Inside a robot's forearm, one shaft has to carry the wrist's tilting motion forward while a second shaft, 8 mm thick, turns freely inside it. Please design the outer one.

Measured forward from the elbow axis: a toothed pulley of 17 mm bore is centred at 116 mm; a seal lip for 17 mm runs at about 133; ball bearings of 17 mm bore sit at 136 to 146 and 465 to 475; a gear occupies 475 to 486. Pulley and gear are keyed. The inner shaft runs in flanged bushes, 10 mm outside and 8.5 mm deep, one in each end of your part, with their flanges against its end faces at 110 and 486.

Torque peaks at 3.8 N m and speed at 1,500 rpm. Twist shows up as error at the torch, so keep it small. 1,500 a year.

Everything on this shaft has a 17 mm bore, so one diameter, 17.01 mm, runs from end to end. It can be ground in one pass from C45 precision tube, and each bearing gets its light press wherever it sits.

The bore is 9 mm, which leaves 0.5 mm all round the inner shaft. Only the ends are opened to 10 mm, 11 mm deep, for the bushes.

With a 4 mm wall the tube twists by 3.8 × 0.365 / (80 GPa × 7,555 mm⁴) = 0.0023 rad, or 0.13°, at peak torque.

Two 3 mm keyseats, 10 and 8 mm long, drive the pulley and the gear. They are 1.8 mm deep and lie over the bushes, so 1.7 mm of wall remains there. The shorter key sees 450 N, about 75 MPa on its flank in the gear.

The part in build123d (millimetres):

```python
"""Drive tube."""

from collections import namedtuple
from math import acos, atan2, copysign, cos, degrees, dist, pi, radians, sin, tan
from build123d import *

Key = namedtuple("Key", "width length middle shaft run_out", defaults=[0])  # DIN 6885 A; run_out: the seat is open toward that end
Turned = namedtuple("Turned", "outside inside gear key", defaults=[(), None, None])  # steps (diameter or (from, to), start, end, FIT)
FIT = True  # a seat that is finished to its fit, and ground on shafts and gears


def polar(radius, angle, centre=(0, 0)):
    return centre[0] + radius * cos(radians(angle)), centre[1] + radius * sin(radians(angle))


LEAD_IN = 0.5
SEAT = 0.01  # a shaft is this much over the bore of its bearing, k5; most outer rings are a push fit, H7
BACKLASH = 0.01  # off the teeth of each gear; gears on fixed centres are sorted by tooth thickness, and paired to their bores
DRILL_POINT, JIG_POINT, COLLAR_MILL = 140, 118, 20
PITCH = {2.5: 0.45, 3: 0.5, 4: 0.7, 5: 0.8, 6: 1, 8: 1.25, 10: 1.5}
KEY_DEPTH = {2: (1.2, 1), 3: (1.8, 1.4), 4: (2.5, 1.8), 5: (3, 2.3), 6: (3.5, 2.8), 8: (4, 3.3)}  # in the shaft, in the hub
DRIVE_TUBE = Turned([(17 + SEAT, 110, 486, FIT)], [(10, 110, 121), (9, 121, 475), (10, 475, 486)])
TUBE_KEYS = [Key(3, 10, 116, 17), Key(3, 8, 481, 17)]


def arcs_of(plan, inset=0.0, least=1.0):
    """The corners of a plan, moved inward: centre, signed radius, and the directions of the outward normal before and after."""
    normals = [atan2(b[1] - a[1], b[0] - a[0]) - acos((a[2] - b[2]) / dist(a[:2], b[:2])) for a, b in zip(plan, plan[1:] + plan[:1])]
    for (x, y, r), before, after in zip(plan, normals[-1:] + normals[:-1], normals):
        sweep = (after - before) % (2 * pi) if r > 0 else -((before - after) % (2 * pi))
        radius = max(r - inset, least) if r > 0 else r - inset
        yield polar((r - inset - radius) / cos(sweep / 2), degrees(before + sweep / 2), (x, y)), radius, degrees(before), degrees(before + sweep)


def outline(plan, z=0.0, inset=0.0, least=1.0):
    if len(plan) == 1:
        return Wire.make_circle(plan[0][2] - inset, Plane((*plan[0][:2], z)))
    bends = [[(*polar(r, angle, centre), z) for angle in (a, (a + b) / 2, b)] for centre, r, a, b in arcs_of(plan, inset, least)]
    return Wire([edge for bend, following in zip(bends, bends[1:] + bends[:1]) for edge in (Edge.make_three_point_arc(*bend), Edge.make_line(bend[2], following[0]))])


def prism(plan, start, end, inset=0.0):
    return Solid.extrude(Face(outline(plan, start, inset)), (0, 0, end - start))


def revolved(profile):
    return Solid.revolve(Face(Wire.make_polygon([(r, 0, z) for r, z in profile])), 360, Axis.Z)


def flank(steps, way, stock=0.0):
    """The (radius, z) points along the outside (way 1) or inside (way -1) of a turned piece, with a lead-in on every outer corner."""
    spans = [(*[v / 2 + way * stock * len(fit) for v in (d if isinstance(d, tuple) else (d, d))], a, b, stock * len(fit)) for d, a, b, *fit in steps]
    points = []
    for k, (first, last, a, b, extra) in enumerate(spans):
        rise = way * (first - spans[k - 1][1]) if k else 9
        fall = way * (last - spans[k + 1][0]) if k + 1 < len(spans) else 9
        lead = (LEAD_IN if first > 10 else 0.3) + extra
        points += [(first - way * lead, a), (first, a + lead)] if rise > 0.7 and first == last else [(first, a)]
        points += [(last, b - lead), (last - way * lead, b)] if fall > 0.7 and first == last else [(last, b)]
    return points


def bore_flank(piece, stock=0.0):
    """The inside of a turned piece from end to end; where it is solid this is the axis."""
    start, end = piece.outside[0][1], piece.outside[-1][2]
    if not piece.inside:
        return [(0, start), (0, end)]
    points = flank(piece.inside, -1, stock)
    if points[0][1] > start:
        points[:2] = [(0, start), (0, points[0][1]), (points[1][0], points[0][1])]
    if points[-1][1] < end:
        points[-2:] = [(points[-2][0], points[-1][1]), (0, points[-1][1]), (0, end)]
    return points


def tooth_gaps(gear):
    """What the hob takes out of a blank: 20 degree involute teeth, one of them on +x."""
    m, count, start, end, shift = gear
    pitch = m * count / 2
    base, root, tip = pitch * cos(radians(20)), pitch - m * (1.25 - shift), pitch + m * (1.05 + shift)

    def involute(r):
        return tan(angle := acos(min(1, base / r))) - angle

    def half(r):
        return degrees((m * (pi / 2 + 2 * shift * tan(radians(20))) - BACKLASH) / (2 * pitch) + involute(pitch) - involute(r))

    foot = max(base, root)
    radii = [foot, foot + 0.4 * (tip - foot), tip]
    left, right = [polar(r, half(r)) for r in radii], [polar(r, 360 / count - half(r)) for r in radii]
    floor = [left[0], *([polar(root, half(foot)), polar(root, 360 / count - half(foot))] if base > root else []), right[0]]
    mouth = [left[2], polar(tip + m, 180 / count), right[2]]
    edges = [Edge.make_three_point_arc(*left), Edge.make_three_point_arc(*right), *[Edge.make_line(a, b) for line in (floor, mouth) for a, b in zip(line, line[1:])]]
    gap = Solid.extrude(Face(Wire(edges)), (0, 0, end - start))
    return [Location((0, 0, start), (0, 0, 360 * k / count)) * gap for k in range(count)]


def keyseat(key):
    """The pocket for a parallel key on the +x side of a shaft."""
    reach = (key.length - key.width) / 2
    ends = [(0, key.middle + way * (reach + key.width / 2 * (key.run_out == way)), key.width / 2) for way in (-1, 1)]
    return Plane.YZ * prism(ends, key.shaft / 2 - KEY_DEPTH[key.width][0], key.shaft / 2 + 1)


def keyway(key, start, end):
    return Solid.make_box(key.shaft / 2 + KEY_DEPTH[key.width][1], key.width, end - start, Plane((0, -key.width / 2, start)))


def spot_in(side, point, level):
    """A point of a cut in the piece's coordinates."""
    k = "XYZ".index(side[1])
    return Vector(*point[:k], level, *point[k:2])


def toward(side):
    return spot_in(side, (0, 0), int(side[0] + "1"))


def drilling(cut):
    """Diameter and full depth of the hole that is drilled for a cut."""
    depth = abs(cut.top - cut.floor)
    if cut.kind == "tap":
        pitch = cut.pitch or PITCH[cut.d]
        return round(cut.d - pitch + 0.01, 1), depth + 2.5 * pitch
    return (round(cut.d - 0.2, 1), depth + 1) if cut.kind == "dowel" else (cut.d, depth)


def machining(cut):
    """What one cut takes away."""
    depth, up, r = abs(cut.top - cut.floor), toward(cut.side), cut.d / 2
    if cut.kind == "face":
        return [Solid.make_cylinder(1000, 60, Plane(spot_in(cut.side, (0, 0), cut.floor), z_dir=up))]
    if cut.kind == "pocket":
        return [{"X": Plane.YZ, "Z": Plane.XY}[cut.side[1]] * prism(cut.at, cut.floor, cut.top + copysign(0.5, cut.top - cut.floor))]
    if cut.kind == "collar":
        return [Pos(*point) * revolved([(r, cut.top), (r + COLLAR_MILL, cut.top), (r + COLLAR_MILL, cut.floor), (r, cut.floor)]) for point in cut.at]
    if cut.kind in ("recess", "spot"):
        profile = [(r, 15), (r, -depth), (0, -depth)]
    elif cut.kind == "seat":
        profile = [(r + LEAD_IN, 0), (r, -LEAD_IN), (r, -depth), (0, -depth)]
    else:
        drill, deep = drilling(cut)
        mouth = {"hole": [(r, 0)], "jig": [(r, 0)], "jig dowel": [(r, 0)], "sink": [(2 * r, 0), (r, -r)]}.get(cut.kind, [(r, 0), (r, -depth), (drill / 2, -depth)])
        profile = mouth + [(drill / 2, -deep), (0, -deep - drill / 2 / tan(radians(JIG_POINT if "jig" in cut.kind else DRILL_POINT) / 2))]
    tool = revolved([(0, profile[0][1]), *profile])
    return [Plane(spot_in(cut.side, point, cut.top), z_dir=up) * tool for point in cut.at]


sizes = DRIVE_TUBE
cuts = ()
keys = TUBE_KEYS

with BuildPart() as piece:
    with BuildSketch(Plane.XZ):
        Polygon(*flank(sizes.outside, 1), *reversed(bore_flank(sizes)), align=None)
    revolve(axis=Axis.Z)
    if sizes.key:
        add(keyway(sizes.key, sizes.outside[0][1], sizes.outside[-1][2]) if sizes.inside else keyseat(sizes.key), mode=Mode.SUBTRACT)
    for key in keys:
        add(keyseat(key), mode=Mode.SUBTRACT)
    for cut in cuts:
        add(machining(cut), mode=Mode.SUBTRACT)
    if sizes.gear:
        add(tooth_gaps(sizes.gear), mode=Mode.SUBTRACT)

result = piece.part
```
